- Two of a robot's wrist motors each carry one of these, to turn a 72-tooth gear of module 1.5.
- Measured from the motor's flange face, that gear's teeth lie between 40 and 54. Its axis is 84 mm away.
- Motor shaft: Ø22, shoulder Ø30 at 7, end at 40, 6 mm key from 10 to 33, M6 thread 20 deep in the end.
- The motor is fitted with the pinion on it, through a Ø66 hole in the casing.
- Torque reaches 11 N m and speed about 4,040 rpm. Soft grease all round.
- Tooth grinding isn't available; hardening is.
- Yearly need: 1,600.

The 84 mm centres and the 72-tooth mate leave 40 teeth, with a Ø63 tip that goes through the Ø66 hole.

The teeth's middle lies only 7 mm past the shaft's end. The tooth force is 11/0.03 = 370 N, which bends the shaft at the motor's face with 17 N m. The motor's own bearings can carry that, so the pinion ends at its teeth and needs no outer support.

A Ø38 hub reaches back to the shaft's shoulder. An M6 screw through the end face draws it on, with 16 mm of thread in the shaft. The Ø22 bore runs to 43, 3 mm past the shaft, so the hub seats on the shoulder.

The keyway is 0.1 mm wider than the key, so the gear slides on and centres on its ground bore. It ends in a 4 mm groove for the slotting tool. Turning, hobbing and case-hardening suit 16MnCr5.

The model, in CadQuery:

```python
"""Wrist pinion."""

import math
import cadquery as cq


def polar(radius, angle):
    return radius * math.cos(math.radians(angle)), radius * math.sin(math.radians(angle))


LEAD_IN = 0.5
UNDERCUT = 4
KEYWAY_PLAY = 0.1  # a gear slides over its motor's key: just over DIN 6885's D10, which ends at 0.078 on a 6 mm keyway

PRESSURE_ANGLE, BACKLASH = math.radians(20), 0.05  # off each gear's teeth


def half_gap(module, teeth, radius, angle=PRESSURE_ANGLE, backlash=BACKLASH):
    """Half the angle of an involute tooth gap at a radius."""
    pitch = module * teeth / 2
    roll = math.acos(min(1, pitch * math.cos(angle) / radius))
    return math.degrees(math.pi / 2 / teeth + backlash / 2 / pitch + math.tan(roll) - roll - math.tan(angle) + angle)


def tooth_gap(module, teeth, z0, z1):
    """The involute gap on +X, from z0 to z1."""
    pitch = module * teeth / 2
    root, over = pitch - 1.25 * module, pitch + 1.1 * module
    foot = pitch * math.cos(PRESSURE_ANGLE)
    flank = [polar(r, half_gap(module, teeth, r)) for r in (root, foot, (foot + over) / 2, over)]
    other = [(x, -y) for x, y in flank]
    return (
        cq.Workplane("XY", origin=(0, 0, z0))
        .moveTo(*flank[0])
        .lineTo(*flank[1])
        .threePointArc(flank[2], flank[3])
        .lineTo(over + module, 0)
        .lineTo(*other[3])
        .threePointArc(other[2], other[1])
        .lineTo(*other[0])
        .close()
        .extrude(z1 - z0)
    )


# the wrist motor's shaft and key
shaft = 22
key_width, key_floor, key_z0, key_z1 = 6, 13.8, 7, 34

# the pinion
module, teeth = 1.5, 40
z0, teeth_z0, z1 = 7, 40, 54
hub_r = 38 / 2
tip_r = module * (teeth + 2) / 2
bore_r, bore_end = shaft / 2, 43
screw_r = 6.6 / 2

# Square outer corners are chamfered.
blank = (
    cq.Workplane("XZ")
    .polyline([
        (bore_r + LEAD_IN, z0),
        (hub_r - LEAD_IN, z0),
        (hub_r, z0 + LEAD_IN),
        (hub_r, teeth_z0),
        (tip_r - LEAD_IN, teeth_z0),
        (tip_r, teeth_z0 + LEAD_IN),
        (tip_r, z1 - LEAD_IN),
        (tip_r - LEAD_IN, z1),
        (screw_r, z1),
        (screw_r, bore_end),
        (bore_r, bore_end),
        (bore_r, z0 + LEAD_IN),
    ])
    .close()
    .revolve(360, (0, 0, 0), (0, 1, 0))
)

gap = tooth_gap(module, teeth, teeth_z0, z1).val()
gaps = cq.Workplane("XY").polarArray(0, 180 / teeth, 360, teeth).eachpoint(lambda loc: gap.moved(loc))

undercut = cq.Workplane("XY", origin=(0, 0, key_z1)).circle(key_floor + 1).extrude(UNDERCUT)

keyway = (
    cq.Workplane("XY", origin=(0, 0, key_z0))
    .center(key_floor / 2, 0)
    .rect(key_floor, key_width + KEYWAY_PLAY)
    .extrude(key_z1 - key_z0)
)

result = blank.cut(gaps).cut(undercut).cut(keyway)
```
